At the foot of a hollow post, a ring magnet (14 x 8 x 6 mm) is lifted 4.5 mm as a position signal, then sent back by a spring with up to 3.1 N. It needs a carrier, one per machine, 300 a year. The post's bore is 15 mm. The carrier lands on a ledge with a 13 mm opening, and the brittle magnet must not take the knock. A 5 mm screw shank turns through the middle and must not be touched. Above the magnet comes a PPSU ring, 14.6 x 8 x 10 mm, which lifts the carrier and has to be joined to it for good; the spring, 8.4 mm inside, stands on that ring and needs centring.

The carrier is a spool: a foot under the magnet and a stem through it. I turn it from PPSU, the ring's own material, so that the two can be bonded.

The foot is 14.6 mm across and 2 mm thick. It runs with 0.2 mm all round in the post and lands 0.8 mm over the ledge's edge, so the plastic takes the knock and not the magnet.

The stem is 7.9 mm, a loose fit in the 8 mm magnet and ring. It passes 6 mm of magnet and 10 mm of ring, which gives π × 7.9 × 10 = 248 mm² of bond and traps the magnet between ring and foot. Another 3 mm stands above the ring and centres the spring. Total length is 21 mm. A 5.8 mm bore clears the turning shank by 0.4 mm and leaves a wall of 1.05 mm.

CAD program (OpenSCAD, mm):

```openscad
// Magnet spool. Its foot carries the magnet and lands on the ledge. Its stem is bonded into the ring above the magnet, PPSU in PPSU over 250 mm2, which traps the magnet.

$fn = 96;

lead_in = 0.4;
shank_bore = 5.8;
flag_ring = [8, 14.6, 10];
flag_magnet = [8, 14, 6];
spool_d = flag_ring[0] - 0.1;
spool_foot = 2;
spring_pilot = 3;
spool_l = spool_foot + flag_magnet[2] + flag_ring[2] + spring_pilot;
spool_out = [
    [spool_d / 2 - lead_in, spool_l],
    [spool_d / 2, spool_l - lead_in],
    [spool_d / 2, spool_foot],
    [flag_ring[1] / 2, spool_foot],
    [flag_ring[1] / 2, 0]
];

section = concat(spool_out, [
    [shank_bore / 2 + 0.3, 0],
    [shank_bore / 2, 0.3],
    [shank_bore / 2, spool_l]
]);

rotate_extrude()
    polygon(section);
```
